Two discs of 12.5 mm radius, fixed to one leg of a folding wooden rule, grip this part and let it turn on a 3.97 mm steel pivot with 0.3 N m of friction. It joins that pivot to the other leg, which is 19.05 mm wide from seam to reading edge and has a 0.91 mm plate on each face, the plates 3.04 mm apart and hollowed to 12.7 mm radius round the pivot; measured from the pivot along the seam and then across, it must keep clear of 2 mm rivets through the wood at (13.5, 15.55) and (23.5, 5.5). Leaning on the open rule pulls the pivot along the leg with 143 N, and 20,000 are needed a year.

C260 brass, 3.04 mm thick, fills the space between the plates exactly. The outline is a disc of 12.5 mm radius, matching its neighbours, with a lug that runs under both plates and fills the leg's end from seam to reading edge.

The lug reaches 19 mm from the pivot at the seam and 8 mm at the edge. Its back slants at 45 degrees and passes 2.9 mm from the nearer wood rivet. It stands 0.2 mm back from the seam and from the line of the joint, so it never acts as a stop.

Two 2 mm rivets hold it, 17 mm apart on a diagonal. The 143 N pull is off their centre, so the worse one takes about 140 N. In double shear, over 6.3 mm², that is 22 MPa.

The outline is blanked. The 4 mm bearing is reamed for a close fit, and the rivet holes are drilled, being narrower than the plate is thick.

The model, in OpenSCAD:

```openscad
// Mid-plate. The disc that turns between the head plates; its lug is riveted between the hollow plates.

$fn = 96;

INCH = 25.4;
WIDTH = 3 / 4 * INCH;
MID_T = 3.04;                // stock gauge of the mid-plate
ROOM = 0.2;                  // between wood and the edges of the brass, so that neither bottoms
DISC_R = 12.5;
PIVOT_HOLE = 4;
LUG_L = 19;                  // of the lug, along the seam
LUG_HEEL = 8;                // and along the measuring edge
LUG_SLANT = 23.5;            // where its 45 degree back would meet the seam
LUG_BEND_R = 6.5;
LUG_CORNER_R = 0.6;
RIVET_HOLE = 2;
RIVET_INSET = 3.5;           // from the plates' edges
RIVET_ROW = WIDTH - RIVET_INSET;
LUG_RIVETS = [[-RIVET_INSET, RIVET_ROW], [-RIVET_ROW, RIVET_INSET]];

BEND_Y = LUG_SLANT - LUG_L;  // where the lug's back bends into its slant

eps = 0.01;

// The wide bend in the lug's back, from its slant to its end
bend_centre = [-LUG_L + LUG_BEND_R, BEND_Y - LUG_BEND_R * tan(22.5)];
bend = [
    for (a = [135 : 360 / $fn : 180])
        bend_centre + LUG_BEND_R * [cos(a), sin(a)]
];

module lug() {
    offset(r = LUG_CORNER_R)
        offset(delta = -LUG_CORNER_R)
            polygon(concat(
                [
                    [-ROOM, ROOM],
                    [-ROOM, WIDTH],
                    [-LUG_HEEL, WIDTH],
                    [-LUG_HEEL, LUG_SLANT - LUG_HEEL]
                ],
                bend,
                [[-LUG_L, ROOM]]
            ));
}

// A disc with a short lug that fills the leg's end from seam to measuring edge
module plate() {
    // Inner corners, at the heel and where the lug meets the disc
    offset(r = -LUG_CORNER_R)
        offset(delta = LUG_CORNER_R)
            union() {
                circle(r = DISC_R);
                lug();
            }
}

difference() {
    linear_extrude(height = MID_T)
        plate();

    translate([0, 0, -eps])
        cylinder(d = PIVOT_HOLE, h = MID_T + 2 * eps);

    for (p = LUG_RIVETS)
        translate([p[0], p[1], -eps])
            cylinder(d = RIVET_HOLE, h = MID_T + 2 * eps);
}
```
